In a drone's camera mount, a vertical pan motor carries a horizontal roll motor. This bracket joins them. Origin: where the two axes cross; z up, y to the rear.

- Pan motor: its lower face is at z = 152. Roll motor: the rear face of its cover is at y = 85. Each has four M3 threads on a 22 mm circle and a 10 mm hollow shaft for leads.
- A controller, 44 × 56 × 12 mm, goes ahead of the bracket's upright part, on two M3 threads at z = 62 and 102.
- The swinging camera needs free space up to z = 125 and forward of y = 70.
- Load: 1.1 kg hung near the pan axis, at 3 g.
- Outdoors. The bracket turns with the camera, so mass counts.
- 500 a year.

Two motor faces at right angles call for an L. At 500 a year I cut it by laser from 4 mm 5052-H32 sheet, which takes the bend without cracking, and bend it once to a 6 mm inner radius. A milled bracket would waste most of its block.

The top leg lies under the pan motor, and the upright stands behind the roll motor at y = 85. Both are 44 mm wide and end in half-rounds about the motor axes. Each end has a 10 mm hole for leads and four 3.4 mm screw holes. Two more holes hold the controller.

A window 20 × 42 mm in the top and one 20 × 28 mm in the upright save mass. The upright's window lies between the controller's screws.

The weakest section is beside that window: 24 × 4 mm, or 64 mm³. The load of 32 N at 87 mm gives 2.8 N m, so 44 MPa, about a quarter of yield.

CAD program (CadQuery, mm):

```python
"""Pan arm."""

import math
import cadquery as cq

ARM_Z = 430  # the drone's rotor arms above the floor; BELLY_Z counts from here
CLEAR = {3: 3.4, 4: 4.5, 5: 5.5, 6: 6.6, 8: 9}  # clearance holes
WINDOW_R = 8
BELLY_Z = -65
polar = lambda radius, angles: [(radius * math.cos(math.radians(a)), radius * math.sin(math.radians(a))) for a in angles]
BRACKET_T = 3
BACK_T = 2
GIMBAL_Z = 171
TILT_AT = (-6, -16)  # x, y from where pan and roll axes cross to the middle of the camera's tilt axis: the camera is balanced about both tilt and roll
DAMPER_H = 15
GIMBAL_MOTOR_L = 22
GIMBAL_MOTOR_BORE = 10
GIMBAL_SCREWS = polar(11, range(45, 360, 90))
COVER_T = 2
YOKE_T = 3
YOKE_BACK = 74
PAN_T, PAN_W, PAN_BEND = 4, 44, 6
PAN_WINDOW, PAN_SLOT = (0, 42, 20, 42), (0, 82, 20, 28)  # lighten its top (x, y) and its back (x, z)
PAN_BACK = TILT_AT[1] + YOKE_BACK + YOKE_T + GIMBAL_MOTOR_L + COVER_T
PAN_TOP = ARM_Z + BELLY_Z - BRACKET_T - DAMPER_H - BACK_T - GIMBAL_MOTOR_L - GIMBAL_Z
GIMBAL_BOARD_SCREWS = [(0, 62), (0, 102)]

top = cq.Workplane("XY", origin=(0, 0, PAN_TOP))
back = cq.Workplane("XZ", origin=(0, PAN_BACK, 0))


def rounded(plane, axis, x, y, width, length):
    """A cutter for a window with round corners, through the sheet on plane."""
    return plane.center(x, y).rect(width, length).extrude(PAN_T, both=True).edges(axis).fillet(WINDOW_R)


def motor_face_holes(plane):
    return (
        plane.pushPoints(GIMBAL_SCREWS).circle(CLEAR[3] / 2)
        .moveTo(0, 0).circle(GIMBAL_MOTOR_BORE / 2)
        .extrude(PAN_T, both=True)
    )


arm = (
    cq.Workplane("YZ")
    .polyline([
        (0, PAN_TOP),
        (PAN_BACK + PAN_T, PAN_TOP),
        (PAN_BACK + PAN_T, 0),
        (PAN_BACK, 0),
        (PAN_BACK, PAN_TOP - PAN_T),
        (0, PAN_TOP - PAN_T),
    ])
    .close()
    .extrude(PAN_W / 2, both=True)
    .edges(cq.selectors.NearestToPointSelector((0, PAN_BACK, PAN_TOP - PAN_T)))
    .fillet(PAN_BEND)
    .edges("|X and >Y and >Z")
    .fillet(PAN_BEND + PAN_T)
    .union(top.circle(PAN_W / 2).extrude(-PAN_T))
    .union(back.circle(PAN_W / 2).extrude(-PAN_T))
    .cut(motor_face_holes(top))
    .cut(motor_face_holes(back))
    .cut(back.pushPoints(GIMBAL_BOARD_SCREWS).circle(CLEAR[3] / 2).extrude(PAN_T, both=True))
    .cut(rounded(top, "|Z", *PAN_WINDOW))
    .cut(rounded(back, "|Y", *PAN_SLOT))
)

result = arm
```
